A guide block's two upper rows of 4 mm balls must stay in place when the block is off its rail. This part holds them from the inside.
- Datum: block's centreline at its underside, z up.
- Ball centres: y ±10, z 12.6. The steel body holds each row from below with an edge at y ±10.3, z 10.56.
- The part lies in the body's channel, 19.4 wide with its ceiling at z 15.7.
- Rail top: z 12.9. Keep 0.3 clear of it, and touch no ball while the block runs.
- The body is 65.2 long, with a plastic cap at each end that can be given sockets up to 4 deep. The second cap is pushed on blind.
- It sees handling loads only, in grease, from 20 to 80 °C.
- 100,000 a year.

Off the rail, a ball must meet a gap narrower than 4 mm. The frame's lower edge lies at z 13.2, and recesses of 2.2 mm radius clear the running balls by 0.2 mm. From that edge to the body's edge is 3.6 mm, so the ball stays in.

The frame is 18.4 mm wide and 2.4 mm thick, which fills the height between rail and channel with 0.3 mm below and 0.1 mm above. Two windows of 28 x 10.5 mm leave side bars, end bars and a middle bar.

Injection-moulded acetal outgrows the steel by about 65 x 0.0001 x 60 = 0.4 mm at 80 °C. The frame is therefore 64.4 mm long, with 0.4 mm free at each end. Tabs 8 x 1.4 mm reach 3 mm into the caps and hold it up. Their last millimetre tapers, so they find sockets that nobody can see.

CAD program (FreeCAD, mm):

```python
"""Upper retainer."""

import math

import FreeCAD as App
import Part
from FreeCAD import Vector

RAIL_W = 20
RAIL_H = 17.5
RAIL_FOOT = -4.6
RAIL_TOP = RAIL_FOOT + RAIL_H
RAIL_GAP = 0.3  # to body, caps and retainers
PLAY = 0.1
WAY_D = 4.4  # diameter of the recesses that clear the balls
ROW_Y, MID_Z, ROW_DZ = RAIL_W / 2, 9.6, 3
CIRCUITS = [(side, level) for side in (1, -1) for level in (1, -1)]
ROWS = [(side * ROW_Y, MID_Z + level * ROW_DZ) for side, level in CIRCUITS]
BODY_L = 65.2
CHANNEL_W, CHANNEL_H, CHANNEL_R = 19.4, 15.7, 0.5  # the raceways' shoulders reach past the balls' centres
END_PLAY = 0.4  # at each shoulder and tip: acetal outgrows the steel by 0.4 in all at 80 C
KEEP_L = BODY_L - 2 * END_PLAY
TAB_L, NOSE_L, NOSE_TAPER = 3, 1, 20  # in the caps, with a tapered nose that finds its socket
TAB_W, TAB_T = 8, 1.4
TAB_Z = CHANNEL_H - PLAY - TAB_T / 2
WINDOW_L, WINDOW_W, WINDOW_R, WINDOW_PITCH = 28, 10.5, 3, 31


def tab_outline(x, inset):
    """The tab's section at x, drawn in by inset on every side."""
    y, z = TAB_W / 2 - inset, TAB_T / 2 - inset
    return Part.makePolygon([
        Vector(x, -y, TAB_Z - z),
        Vector(x, y, TAB_Z - z),
        Vector(x, y, TAB_Z + z),
        Vector(x, -y, TAB_Z + z),
        Vector(x, -y, TAB_Z - z),
    ])


width = CHANNEL_W - 2 * CHANNEL_R
bottom = RAIL_TOP + RAIL_GAP
frame = Part.makeBox(KEEP_L, width, CHANNEL_H - PLAY - bottom, Vector(-KEEP_L / 2, -width / 2, bottom))
ways = [Part.makeCylinder(WAY_D / 2, BODY_L, Vector(-BODY_L / 2, y, z), Vector(1, 0, 0)) for y, z in ROWS]
frame = frame.cut(ways)

tab_end = BODY_L / 2 + TAB_L - NOSE_L
tab = Part.makeBox(2 * tab_end, TAB_W, TAB_T, Vector(-tab_end, -TAB_W / 2, TAB_Z - TAB_T / 2))
inset = NOSE_L * math.tan(math.radians(NOSE_TAPER))
nose = Part.makeLoft([tab_outline(tab_end, 0), tab_outline(tab_end + NOSE_L, inset)], True, True)
frame = frame.multiFuse([tab, nose, nose.mirror(Vector(0, 0, 0), Vector(1, 0, 0))])

window = Part.makeBox(WINDOW_L, WINDOW_W, CHANNEL_H, Vector(-WINDOW_L / 2, -WINDOW_W / 2, 0))
uprights = [e for e in window.Edges if abs(e.Vertexes[0].Z - e.Vertexes[1].Z) > 1]
window = window.makeFillet(WINDOW_R, uprights)
frame = frame.cut([window.translated(Vector(side * WINDOW_PITCH / 2, 0, 0)) for side in (1, -1)])

result = frame.removeSplitter()
Part.show(result)
```
